One end of a small linear actuator in a medical robot swings on this pin, which stands out from an aluminium plate at least 10 mm thick with a reamed 8 mm hole. Measured from the plate's face, the actuator's eye lies between 14 and 22 mm, has a 4 mm bore, swings through about 50°, and loads the pin sideways with 200 N while moving and up to 440 N while it holds; the eye must be removable for service, and there is no access to the plate's far side. The number is 60 a year.

The eye's 4 mm bore sets the thin end, so strength is decided there. The load acts 18 mm from the plate, and a 9 mm collar supports the pin up to 13.9 mm. That leaves a lever of 4.1 mm on the 3.96 mm journal: 440 × 4.1 / (π × 3.96³/32) = 296 MPa. Soft 303 yields at about 240 MPa, so the pin is turned in 420, hardened, and ground on journal and stub; the hard surface also suits the swinging eye.

The stub is 8.03 mm across and 9.5 mm long. It presses into the plate with 0.03 mm of interference, so nothing is needed on the far side.

A groove 3.2 mm across takes a snap-on clip beyond the eye, which has 0.1 mm of play at each side and comes off when the clip is pulled.

The part in build123d (millimetres):

```python
"""Actuator pin."""

from build123d import *

LEAD_IN = 0.3
NODE_T = 10
LINK_HALF = 17
LAYER = NODE_T / 2 + 1 + LINK_HALF
PIN_STUB = 9.5
TAIL_TIGHT = 0.03
TAIL_D, TAIL_HALF, TAIL_SEAT, TAIL_COLLAR, CLIP = 4, 4, 8, 9, (3.2, 7, 0.6)  # DIN 6799 3.2
TAIL_L = LAYER - NODE_T / 2 - TAIL_HALF - 0.1


def outline(points, radius=0, inset=0):
    """A polygon whose corners have one radius, or each its own."""
    with BuildSketch(mode=Mode.PRIVATE) as s:
        turn = sum(a[0] * b[1] - a[1] * b[0] for a, b in zip(points, [*points[1:], points[0]]))
        Polygon(*(points if turn > 0 else points[::-1]), align=None)
        for p, r in zip(points, radius if isinstance(radius, (tuple, list)) else [radius] * len(points)):
            if r:
                fillet(s.vertices().sort_by_distance((*p, 0))[0], r)
        if inset:
            offset(amount=-inset, kind=Kind.INTERSECTION)
    return s.sketch


def lathe(profile, radius=0, mode=Mode.ADD):
    """Revolves points (r, z) about z."""
    return revolve(Plane.XZ * outline(profile, radius), Axis.Z, mode=mode)


CLIP_Z = TAIL_L + 2 * TAIL_HALF + 0.2


def tail_profile():
    stub, journal, groove = (TAIL_SEAT + TAIL_TIGHT) / 2, TAIL_D / 2 - 0.02, CLIP_Z + CLIP[2] + 0.05
    return [(0, -PIN_STUB), (stub - LEAD_IN, -PIN_STUB), (stub, LEAD_IN - PIN_STUB), (stub, 0), (TAIL_COLLAR / 2, 0), (TAIL_COLLAR / 2, TAIL_L), (journal, TAIL_L), (journal, CLIP_Z),
            (CLIP[0] / 2, CLIP_Z), (CLIP[0] / 2, groove), (journal, groove), (journal, groove + 1.2), (journal - LEAD_IN, groove + 1.2 + LEAD_IN), (0, groove + 1.2 + LEAD_IN)]


with BuildPart() as p:
    lathe(tail_profile())

result = p.part
```
